While a small tracked robot is assembled, each of its two right-angle reducers must lie in line with a bore in the hull's side until its shaft and bearing housing are pushed in and screwed fast. Design the support; two stand under each reducer, 60 mm apart, which makes 80 a year. From the reducer's output axis as datum, the top of the steel hull floor (3 mm thick) lies 130 mm below, flat from 36 mm behind the axis forward. The case is centred on the axis, 116 mm long fore and aft and 118 mm high, with corners of 22 mm radius, and weighs 4.4 kg with its gears. A fan takes the room that is both more than 46 mm behind the axis and more than 78 mm below it. The hull is dry inside.

The load is tiny, about 22 N for each support, so position decides the shape. I cut it from 3 mm S235 by laser, the same thickness as the floor it is welded to; it needs no bend.

The saddle is the case's outline with 0.3 mm to spare all round. That is close enough to find the hull's bore, and loose enough for the bearing housing to set the final place. Its arms rise 16 mm above the case's underside, so the reducer can't slide fore or aft as the shaft goes in.

The foot runs from 32 mm behind the axis to 44 mm ahead of it. Behind, the edge rises straight for 42 mm and then slopes back to the arm, which keeps it clear of the fan. A 44 mm hole pierces the web and leaves nearly 14 mm of steel under the saddle.

The part in OpenSCAD (millimetres):

```openscad
// Reducer cradle. Two of these hold a reducer in line with the hull's bore while its shaft goes in.
//
// Drawn in side view: x runs forward from the output axis, y up from the ground; the axis lies at y = 213, the floor's top at y = 83.

$fn = 96;

sheet_t = 3;
axis_z = 213;
reducer_section = [116, 118, 22];
floor_z = 80;
floor_top = floor_z + sheet_t;

// Round holes
module holes(points, d) {
    for (p = points)
        translate(p) circle(d = d);
}

module rounded_rectangle(w, h, r) {
    offset(r = r) square([w - 2 * r, h - 2 * r], center = true);
}

w = reducer_section[0];
h = reducer_section[1];
r = reducer_section[2];
arm = w / 2 + 8;
top = axis_z - h / 2 + 16;

linear_extrude(height = sheet_t)
    difference() {
        polygon([
            [-32, floor_top], [44, floor_top],
            [arm, top - 18], [arm, top],
            [-arm, top], [-arm, top - 18],
            [-32, top - 45]
        ]);
        translate([0, axis_z])
            rounded_rectangle(w + 0.6, h + 0.6, r + 0.3);
        holes([[8, 118]], 44);
    }
```
